The left rear corner of a delivery robot's plastic tub is notched for a black window that carries a lamp and a camera. Datum: middle of the tub's underside; x forward, y left.

- Notch: behind x −236, from y 0, z 344 up to the rim at 418. It runs on past y 0 for the right window, the mirror image of this one, which meets it there. The 3 mm wall leans in 1.5° downward. Rim in plan: radius 760 about (370, 0), then 110 about (−252, 188).
- Lamp 88 × 20 × 10, two M3 60 apart, lead at its middle: at (−371, 164), z 376, square to the wall, its face recessed.
- Camera: 32 mm board, 14 mm lens reaching 15 mm, two 2.9 tapping screws at opposite corners of a 26 mm square: at (−310, 280), z 376, facing 58° from straight back toward +y.
- A deck bracket, 40 wide, is bonded inside at y 75 and pulls up with 250 N.
- Outdoors; 40 a year. Lamp and camera are bedded in sealant that stays soft, which keeps the rain out of their holes.

A curved, leaning window with two pockets facing different ways would need a mould with slides. For forty a year I print it in black PETG, standing on its level top edge, with supports in the pockets and beneath their backs, which overhang by about 15 mm at the lamp and 7 mm at the camera.

The window is 5.5 mm thick and follows the tub's skin, with 0.3 mm of play at the notch. At y 0 it butts against the right window, with neither play nor lap. Two prints of this width won't meet there exactly, and rain would get in between them, so I file that edge back by 0.3 mm and fill the joint with the soft sealant. At its back a 2.4 mm lap reaches 10 mm past the notch and is bonded inside the wall. Along the lower edge alone that gives about 3,700 mm², so 250 N makes about 0.07 MPa.

The lamp's seat lies 17 mm behind the skin, which sinks its face by 7 mm. A 12 mm hole passes the lead, and a frame 104 × 36 mm, 2 mm deep, surrounds it. The camera's board sits 13 mm in. Its lens ends level with a 40 mm square boss that stands 2 mm proud. The back around y 75 stays plain for the bracket.

The model, in CadQuery:

```python
"""Left lamp bezel."""

import math
import cadquery as cq

SIDES = (-1, 1)
CLEAR = {3: 3.4, 4: 4.5, 5: 5.5, 6: 6.6, 8: 9, 10: 11, 16: 17.5}
TUB_L, TUB_W, TUB_H, END_R, CORNER_R, TUB_DRAFT, SHELL = 780, 596, 418, 760, 110, 1.5, 3
CORNER_Y = TUB_W / 2 - CORNER_R
CORNER_X = TUB_L / 2 - END_R + math.sqrt((END_R - CORNER_R) ** 2 - CORNER_Y**2)
CORNER_ANGLE = math.degrees(math.asin(CORNER_Y / (END_R - CORNER_R)))  # where the bowed end runs into the corner
WINDOW_Z, LENS_Z, BEZEL_LAP, BEZEL_PLAY = 344, 376, 10, 0.3
STRIP_X = -236
LAMP, LAMP_R, LAMP_SCREWS, LAMP_ANGLE, LAMP_SUNK = (88, 20, 10), 3, 60, 12.5, 7
LAMP_FRAME, LAMP_FRAME_DEEP = (104, 36, 4), 2
EYE_BOSS, EYE_D, EYE_BOARD, EYE_SCREWS, EYE_DEEP = (40, 40, 9), 14, 32, 26, 13
REAR_EYE_ANGLE = 58


def polar(radius, angle):
    return radius * math.cos(math.radians(angle)), radius * math.sin(math.radians(angle))


def plan(inset, z):
    """The body's rear right part seen from above: straight side, round corner, bowed end; so far inside the tub's top edge."""
    y = TUB_W / 2 - inset
    dx, dy = polar(END_R - inset, 180 + CORNER_ANGLE)
    join_x, join_y = END_R - TUB_L / 2 + dx, dy
    mid_x, mid_y = polar(CORNER_R - inset, 180 + (CORNER_ANGLE + 90) / 2)
    return (
        cq.Workplane("XY", origin=(0, 0, z))
        .moveTo(0, -y)
        .lineTo(-CORNER_X, -y)
        .threePointArc((mid_x - CORNER_X, mid_y - CORNER_Y), (join_x, join_y))
        .threePointArc((inset - TUB_L / 2, 0), (join_x, -join_y))
        .lineTo(0, -join_y)
        .close()
        .val()
    )


def wall_inset(z):
    return (TUB_H - z) * math.tan(math.radians(TUB_DRAFT))


def walls(inset, z0, z1):
    """The solid that the tub's upright walls bound, so far inside their outer face."""
    sections = [plan(inset + wall_inset(z), z) for z in (z0, z1)]
    return cq.Workplane(obj=cq.Solid.makeLoft(sections, True))


def notch(grow=0):
    """The field in which the tub's rim is notched for the lamp strip, right half."""
    far = TUB_L / 2 + 20
    return cq.Workplane("XY").box(far + STRIP_X + grow, far, TUB_H, centered=False).translate((-far, -far, 0))


def on_wall(centre, radius, angle, sunk=0):
    """A plane on the tub's outside at lens height: x level, y up, z looking out from the wall's centre of curvature."""
    x, y = polar(radius - wall_inset(LENS_Z) - sunk, angle)
    return cq.Plane(
        origin=(centre[0] + x, centre[1] + y, LENS_Z),
        xDir=(*polar(1, angle + 90), 0),
        normal=(*polar(1, angle), 0),
    )


def block(seat, length, width, radius, z0, z1):
    """A block with round corners, from z0 to z1 above the seat."""
    body = (
        cq.Workplane("XY", origin=(0, 0, z0))
        .rect(length, width)
        .extrude(z1 - z0)
        .edges("|Z")
        .fillet(radius)
    )
    return cq.Workplane(obj=body.val().moved(cq.Location(seat)))


POCKET_BACK = 4
POCKET_DEEP = LAMP_SUNK + LAMP[2]
EYE_HOLES = [(-EYE_SCREWS / 2, -EYE_SCREWS / 2), (EYE_SCREWS / 2, EYE_SCREWS / 2)]

lamp_seat = on_wall((END_R - TUB_L / 2, 0), END_R, 180 + LAMP_ANGLE, POCKET_DEEP)
eye_seat = on_wall((-CORNER_X, -CORNER_Y), CORNER_R, 180 + REAR_EYE_ANGLE, EYE_DEEP)


def lamp_block(grow, z0, z1):
    return block(lamp_seat, LAMP[0] + 2 * grow, LAMP[1] + 2 * grow, LAMP_R + grow, z0, z1)


def pocket_root(edge):
    """Whether the edge is one where the lamp's pocket meets the inside of the wall."""
    x, y, z = lamp_seat.toLocalCoords(edge.Center()).toTuple()
    return abs(x) < 50 and abs(y) < 20 and z > 8


# A black window, flush in its notch
face = (
    walls(0, WINDOW_Z + BEZEL_PLAY, TUB_H)
    .intersect(notch(-BEZEL_PLAY))
    .cut(walls(SHELL + 1, WINDOW_Z - 1, TUB_H + 1))
)

# The lap that is bonded inside the tub, with the lamp's pocket and the camera's seat
lap = (
    notch(BEZEL_LAP)
    .cut(walls(2 * SHELL - 0.5, WINDOW_Z - 2 * BEZEL_LAP, TUB_H + 1))
    .union(lamp_block(3.5, -POCKET_BACK, POCKET_DEEP))
)
lap = (
    lap.newObject([e for e in lap.edges().vals() if pocket_root(e)])
    .fillet(2)
    .union(block(eye_seat, EYE_BOARD + 2, EYE_BOARD + 2, 3, 0, EYE_DEEP))
    .intersect(walls(SHELL + 0.1, WINDOW_Z - BEZEL_LAP, TUB_H))
)

# The lamp's opening, screws and lead, and the recess for its frame
frame = block(lamp_seat, *LAMP_FRAME, 0, CORNER_R / 2).cut(walls(LAMP_FRAME_DEEP, WINDOW_Z, TUB_H))
lamp_screws = (
    cq.Workplane(lamp_seat)
    .pushPoints([(side * LAMP_SCREWS / 2, 0) for side in SIDES])
    .circle(CLEAR[3] / 2)
    .extrude(-POCKET_BACK)
)
lead = cq.Workplane(lamp_seat).circle(12 / 2).extrude(-POCKET_BACK)
window = (
    face.union(lap)
    .cut(lamp_block(0.5, 0, CORNER_R / 2))
    .cut(lamp_screws)
    .cut(lead)
    .cut(frame)
)

# The camera's boss, bore and screws
boss = (
    block(eye_seat, *EYE_BOSS, EYE_DEEP - 4, EYE_DEEP + 2)
    .faces(cq.selectors.DirectionMinMaxSelector(eye_seat.zDir))
    .edges()
    .fillet(1)
)
bore = cq.Workplane(eye_seat).circle((EYE_D + 0.6) / 2).extrude(EYE_DEEP + 2)
eye_screws = cq.Workplane(eye_seat).pushPoints(EYE_HOLES).circle(2.3 / 2).extrude(9)
window = window.union(boss).cut(bore).cut(eye_screws)

# The left bezel mirrors the right one
result = window.mirror("XZ")
```
